Operators of a driverless tow vehicle use a panel on top of its nose. It closes a 454 × 270 mm opening in the hood, and has to lift out with everything on it.

From the opening's centre, with y toward the tail: the hood has M4 threads at x = ±236, y = ±144. A cart's front edge hangs over everything beyond y = 92, 25 mm above the hood.

To be carried:
- a display with a raised face, 156 × 88 mm and 2 mm high, with M4 threads on 176 × 88 mm;
- three push buttons, 22 mm barrels, 30 mm heads. They must be in reach with the cart on;
- a light: a lens of 300 × 76 × 8 mm on top, above a board of LEDs, both held by M3 screws on 268 × 44 mm.

Keep at least 10 mm of air under the cart. Dry shop, 200 a year.

A flat plate of 2 mm DC01, laser-cut, carries all of it. At 490 × 306 mm it laps the hood by 18 mm all round, with 4.5 mm holes over the hood's threads.

The sheet is as thick as the display's raised face, so the screen ends flush. Its window is 157 × 89 mm, half a millimetre clear on each side.

The buttons decide the layout. I group them left of the display, 45 mm apart, which leaves 15 mm between heads. The nearest head ends 70 mm ahead of the cart's edge, so a hand gets there with the cart on.

The light can go partly under the cart, as it is only looked at. Its centre lies at x = -72, y = 92. Lens and sheet rise 10 mm above the hood, so 15 mm of air remains. The light's window is 246 × 44 mm, which leaves metal round the four M3 holes for the lens to sit on.

CAD program (OpenSCAD, mm):

```openscad
// Console. The origin is at the vehicle's middle, so the opening's centre lies at y = -512; z = 0 is the hood's top.

$fn = 96;

SKIN = 2;
CONSOLE_Y = -512;
CONSOLE_W = 490;
CONSOLE_L = 306;
CONSOLE_LAP = 18;
DISPLAY_Y = -528;
DISPLAY_W = 156;
DISPLAY_L = 88;
LENS_AT = [-72, -420];
LED_W = 280;
LED_L = 56;
PANEL_HOLE = 22.3;
CONSOLE_BUTTONS = [  // flush and black, clear of the cart
    [-195, -505],  // Reset button
    [-150, -505],  // Release button
    [-150, -550],  // Uncouple button
];
CLEAR_3 = 3.4;
CLEAR_4 = 4.5;
BOTH = [-1, 1];

function grid(centre, dx, dy) =
    [for (a = BOTH, b = BOTH) centre + [a * dx / 2, b * dy / 2]];

CONSOLE_SCREWS = grid([0, CONSOLE_Y], CONSOLE_W - CONSOLE_LAP, CONSOLE_L - CONSOLE_LAP);
DISPLAY_SCREWS = grid([0, DISPLAY_Y], DISPLAY_W + 20, DISPLAY_L);
LED_HOLES = grid(LENS_AT, LED_W - 12, LED_L - 12);

// Round holes at the points.
module bore(points, d) {
    for (p = points)
        translate(p) circle(d = d);
}

// A round-cornered rectangle.
module window(centre, w, h, r) {
    translate(centre)
        offset(r = r)
            square([w - 2 * r, h - 2 * r], center = true);
}

module console() {
    linear_extrude(height = SKIN)
        difference() {
            window([0, CONSOLE_Y], CONSOLE_W, CONSOLE_L, 10);
            window([0, DISPLAY_Y], DISPLAY_W + 1, DISPLAY_L + 1, 2);
            window(LENS_AT, LED_W - 34, LED_L - 12, 10);
            bore(concat(CONSOLE_SCREWS, DISPLAY_SCREWS), CLEAR_4);
            bore(CONSOLE_BUTTONS, PANEL_HOLE);
            bore(LED_HOLES, CLEAR_3);
        }
}

console();
```
